- Takes the motor's rotation and bends a flexible bearing oval, which drives a harmonic gear.
- Datum: the end facing the motor, z = 0.
- Motor shaft: 8 h6, reaching z = 19.5, with a 3 mm key to DIN 6885.
- Support bearing: bore 25, from z = 2.5 to 9.5, held on the motor side by a DIN 471 ring for a 25 shaft.
- A loose spacer fills z = 9.5 to 12.
- Flexible bearing: bore 30, inner ring 0.9 thick, from z = 12 to 18. It needs 0.4 of lift at two opposite places and 0.4 of drop between them, and must not creep off.
- The fitter has to see where the long axis points.
- Screw heads begin at z = 27.
- 0.64 N m at 2,000 rpm; up to 1.8 N m when the gear is driven backward.
- 1,500 a year.

Bore, bearing seat and oval must run on one axis, so hub and cam are a single piece without a coupling. It is turned from tempered 42CrMo4 and the keyway broached. Hub and bore are ground in one holding, and the oval is fine-milled on the ground hub.

The oval measures 30.81 by 29.21: the bearing's 30 bore with 0.01 of press, plus and minus 0.8.

A round rim of 32 at the far end is the bearing's stop. It stands 0.6 proud on the long axis, where it backs most of the 0.9 ring. The entry side is coned from 29, so the bearing slides on.

The part is 19.5 long and ends level with the shaft. The keyway, 1.4 deep, runs right through and points along the long axis, so the fitter reads the oval from the motor end. The retaining ring's groove is 1.3 wide, against the bearing.

CAD program (CadQuery, mm):

```python
"""Wave cam. Input hub and oval cam in one piece; the origin is on the hub's face, the long axis and the keyway along x."""

import cadquery as cq

EDGE = 0.5
LEAD = 0.3
BREAK = 0.2
MOTOR_SHAFT_D = 8
BEARING_FIT = 0.01
MODULE = 0.4
WAVE = MODULE
HUB_D, INPUT_BORE = 25, MOTOR_SHAFT_D  # H7
KEY_W = 3
KEY_DEPTH = 1.4
CLIP_GROOVE_D, CLIP_GROOVE_W = 23.9, 1.3  # DIN 471 groove for a 25 shaft
CAM_D, CAM_W = 30, 6  # mean diameter of the oval
CAM_RIM_D, CAM_RIM_T, CAM_FACE_D = 32, 1.5, 29  # stop and lead-in for the flexible bearing
CAM_RAMP = (CAM_RIM_D - CAM_FACE_D) / 2
Z_HUB = 4.5
Z_INPUT_BEARING = 7
Z_CAM = 16.5


def oval(d):
    """Semi-axes of a ring of diameter d as the cam bends it."""
    return d / 2 + WAVE, d / 2 - WAVE


seat, cam = Z_INPUT_BEARING - Z_HUB, Z_CAM - Z_HUB
hub, top = HUB_D + BEARING_FIT, cam + CAM_W + CAM_RIM_T

wave_cam = (
    cq.Workplane("XZ")
    .moveTo(INPUT_BORE / 2 + EDGE, 0)
    .lineTo(hub / 2 - LEAD, 0)
    .lineTo(hub / 2, LEAD)
    .lineTo(hub / 2, seat - CLIP_GROOVE_W)
    .lineTo(CLIP_GROOVE_D / 2, seat - CLIP_GROOVE_W)
    .lineTo(CLIP_GROOVE_D / 2, seat)
    .lineTo(hub / 2, seat)
    .lineTo(hub / 2, cam - BREAK)
    .tangentArcPoint((BREAK, BREAK))
    .lineTo(CAM_FACE_D / 2, cam)
    .lineTo(CAM_RIM_D / 2, cam + CAM_RAMP)
    .lineTo(CAM_RIM_D / 2, top - LEAD)
    .lineTo(CAM_RIM_D / 2 - LEAD, top)
    .lineTo(INPUT_BORE / 2 + EDGE, top)
    .lineTo(INPUT_BORE / 2, top - EDGE)
    .lineTo(INPUT_BORE / 2, EDGE)
    .close()
    .revolve(360, (0, 0, 0), (0, 1, 0))
)

around_oval = (
    cq.Workplane("XY", origin=(0, 0, cam))
    .circle(CAM_RIM_D)
    .ellipse(*oval(CAM_D + BEARING_FIT))  # fine-milled on the ground hub instead of cam-ground
    .extrude(CAM_W)
)
keyway = cq.Workplane("XY").box(INPUT_BORE / 2 + KEY_DEPTH, KEY_W, top, centered=(False, True, False))

result = wave_cam.cut(around_oval).cut(keyway)
```
